Under a fishing drone, two line rings hang in the slots of an aluminium fork. One sliding part holds both and drops them in turn.

Distances run forward from the rear end of the fork's guide.
- A 4 mm bore runs through guide and fork, to the fork's nose at 33 mm.
- The slots lie at 14 to 20 mm and at 23.5 to 29.5 mm. The front line drops first, and the rear one must stay held meanwhile.
- A servo pulls the part back by 19 mm in all, and can stop on the way.
- Its link is 1 mm thick and runs 2.1 mm beside the bore's axis. The link's eye, 4 mm behind the guide at rest, turns on a 3 mm shoulder screw with an M2 thread.
- Up to 34 N hangs on one ring.
- Sea water, sand, no regular greasing; 2,000 a year.

A 34 N ring in the middle of a 6 mm slot bends the pin with 34 x 6 / 4 = 51 N mm. At 3.94 mm thick that is 8.5 MPa, so strength is no issue. Corrosion and sliding are, and I turn the pin from 316 stainless steel, with 0.06 mm of play in its bore.

The tip rests at 32.5 mm. It leaves the front slot after 9 mm of travel and still crosses the rear one until 12.5 mm, so the servo has a window of 3.5 mm in which to stop. The rear line falls at 18.5 mm. Only 0.5 mm of stroke is left then, and the linkage must be set with care. The tip is chamfered to find its way back through the rings.

The head is 6.5 mm thick and 7 mm long, and stops 0.5 mm short of the guide. A flat milled 2 mm from the axis gives the link its face, and a tapped M2 hole takes its screw.

The part in CadQuery (millimetres):

```python
"""Release pin. Z runs forward along its axis from the link's eye, 4 mm behind the guide; X points to the link.
FORK_NOSE and PIN_EYE_Y count forward from a point 20 mm ahead of the guide's rear end."""

import cadquery as cq

FORK_NOSE = 13
PIN_X = 0
PIN_D = 4
PIN_EYE_Y = -24
PIN_HEAD_D = 6.5
LINK_X = 2

PIN_L, PIN_HEAD_L = FORK_NOSE - 0.5 - PIN_EYE_Y, 3.5
PIN_R = PIN_D / 2 - 0.03

# Head and shank
pin = (
    cq.Workplane("XY", origin=(0, 0, -PIN_HEAD_L))
    .circle(PIN_HEAD_D / 2)
    .extrude(2 * PIN_HEAD_L)
    .faces(">Z")
    .workplane()
    .circle(PIN_R)
    .extrude(PIN_L - PIN_HEAD_L)
    .faces(">Z")
    .chamfer(0.5)
)

# Flat towards the link
pin = pin.cut(
    cq.Workplane("XY", origin=(LINK_X - PIN_X, 0, 0))
    .box(5, 10, 2 * PIN_HEAD_L + 2, centered=(False, True, True))
)

# Eye through the head
pin = pin.faces(">X").workplane(origin=(LINK_X - PIN_X, 0, 0)).hole(2)

result = pin
```
